- Closes the top of a robot arm's lower link round the elbow, so that particles from belt and bearings stay inside. A separate long lid closes the rest and must lift off while the forearm is in place.
- Datum: the elbow's axis and the ledge the lid lies on, x pointing outward along the link. The ledge's recess has a 46.5 mm radius round the elbow; its sides then spread by 8.6° each toward the shoulder.
- A Ø56 hub turns in the middle and carries the forearm, whose end has a 48 mm radius.
- The forearm's underside sweeps 4 mm above the ledge. A belt flange turns 0.55 mm below it.
- M3 threads in the ledge at x = 6.3, y = ±41.5.
- High vacuum, 80 °C bake, no load but its own weight.
- 150 a year.

With 4 mm above the ledge and 0.55 mm below, the lid has to be a flat plate. I mill it 3 mm thick from 6061, which leaves 1 mm under the forearm. It stays bare, since an anodised layer would hold gas in vacuum.

The hub passes through a Ø57 hole. The 0.5 mm gap lets the hub turn freely but gives particles only a narrow way out.

The seam lies 52 mm from the elbow's axis toward the shoulder. The forearm's end covers 48 mm, so with the arm stretched out the long lid lifts straight up, 4 mm clear of it, while this piece stays trapped round the hub.

The outline is 0.3 mm smaller than the recess all round. Two countersunk M3 screws hold it. Their heads lie flush with the top face, so nothing stands up into the forearm's path.

The part in CadQuery (millimetres):

```python
"""Elbow lid. x = 0 is the shoulder's axis, and the elbow's lies at x = LINK_L; z = 0 is the ledge."""

import math
import cadquery as cq

CLEAR = {3: 3.4, 4: 4.5, 5: 5.5, 6: 6.6, 8: 9}
LINK_L, SHOULDER_R, ELBOW_R = 280, 90, 48
LID_T = 3
LID_RIM = 1.5
LID_GAP = 0.3
ARM_SCREW_EDGE = 6
JOINT_HUB_D = 56
LID_OPENING = JOINT_HUB_D + 1
LID_SEAM_X = LINK_L - ELBOW_R - 4  # with the arm out, the long lid lifts off beside the forearm


def polar(r, angle):
    return r * math.cos(math.radians(angle)), r * math.sin(math.radians(angle))


def taper(root_r):
    """Angle by which a link's side leans from its middle line."""
    return math.degrees(math.asin((root_r - ELBOW_R) / LINK_L))


side = 90 - taper(SHOULDER_R)
inset = LID_RIM + LID_GAP
xb, yb = polar(ELBOW_R - inset, side)
seam_x = LID_SEAM_X + LID_GAP / 2
seam_y = yb + (LINK_L + xb - seam_x) * math.tan(math.radians(taper(SHOULDER_R)))
screw_x, screw_y = polar(ELBOW_R - ARM_SCREW_EDGE, side)

result = (
    cq.Workplane("XY")
    .moveTo(seam_x, -seam_y)
    .lineTo(LINK_L + xb, -yb)
    .threePointArc((LINK_L + ELBOW_R - inset, 0), (LINK_L + xb, yb))
    .lineTo(seam_x, seam_y)
    .close()
    .extrude(LID_T)
    .faces(">Z")
    .workplane(origin=(LINK_L, 0, 0))
    .hole(LID_OPENING)
    # For ISO 10642 heads.
    .pushPoints([(screw_x, -screw_y), (screw_x, screw_y)])
    .cskHole(CLEAR[3], 2 * 1.12 * 3, 90)
)
```
